- Nut that pulls one end of a sealing anvil down on its rail. The anvil is a 4 mm steel plate and must lie flat, as a heated blade presses on it with 20 N up to 3,000 times an hour.
- Heights are measured down from the anvil's top. The rail is solid from 4 to 6.8 mm; below that is a pocket, open downward, 13 mm wide across the rail and 45 mm long.
- An M4 × 16 button-head screw passes anvil and rail through 4.5 mm holes. It stands 16.5 mm from the pocket's nearer end.
- The screw is driven from above. The nut is put in from below, where no tool can hold it.
- Each machine has two anvils with one such nut each: 240 a year.

The rail is only 2.8 mm thick over the pocket, four turns of an M4 thread, so the thread goes into a separate nut. I make that nut a cylinder lying across the rail. It touches the pocket's roof along a line and can rock until its thread is in line with the screw. The pull is then straight, and the anvil is not tipped.

The barrel is 19 mm in diameter and 12 mm long. It has 0.5 mm of play at each end in the 13 mm pocket, but its 19 mm cannot swing round in that width, so the nut cannot turn while the screw is driven.

The cross thread is blind and 10 mm deep. The screw reaches 16 − 6.8 = 9.2 mm into it, more than twice its diameter.

It is turned from 303 bar with 1 mm chamfers, tapped across in a jig, then tumbled and passivated.

The model, in FreeCAD:

```python
"""Anvil barrel. A barrel nut that rocks in its pocket, so that the anvil is drawn down flat.
The origin is the barrel's centre, 16.3 mm below the anvil's top; x points up along the screw, and z lies across the rail."""

import FreeCAD as App
import Part
from FreeCAD import Vector

PITCH = 0.7
BARREL_D = 19
BARREL_L = 12

# A shaft along z, chamfered at both ends
barrel = Part.makeCylinder(BARREL_D / 2, BARREL_L, Vector(0, 0, -BARREL_L / 2))
rims = [e for e in barrel.Edges if isinstance(e.Curve, Part.Circle)]
barrel = barrel.makeChamfer(1, rims)

# The hole points at the z axis, and is reckoned from a screw whose tip stays 0.8 short of it; in place the tip goes 0.5 deeper, to 0.3
d, length, tip = 4, 16, 0.8
seat = Vector(tip + length, 0, 0)
inward = Vector(-1, 0, 0)

# Tapped hole: blind, spare pitches past the reckoned tip (0.9 mm past the tip in place), with the tap drill two more
spare = 2
thread = Part.makeCylinder(d / 2, length + spare * PITCH, seat, inward)

# Blind hole under the seat, with the drill's point
drill_d = d - PITCH
depth = length + (spare + 2) * PITCH
drill = Part.makeCylinder(drill_d / 2, depth, seat, inward)
point = Part.makeCone(drill_d / 2, 0, 0.3 * drill_d, seat + inward * depth, inward)

result = barrel.cut(thread).cut(drill).cut(point)
Part.show(result)
```
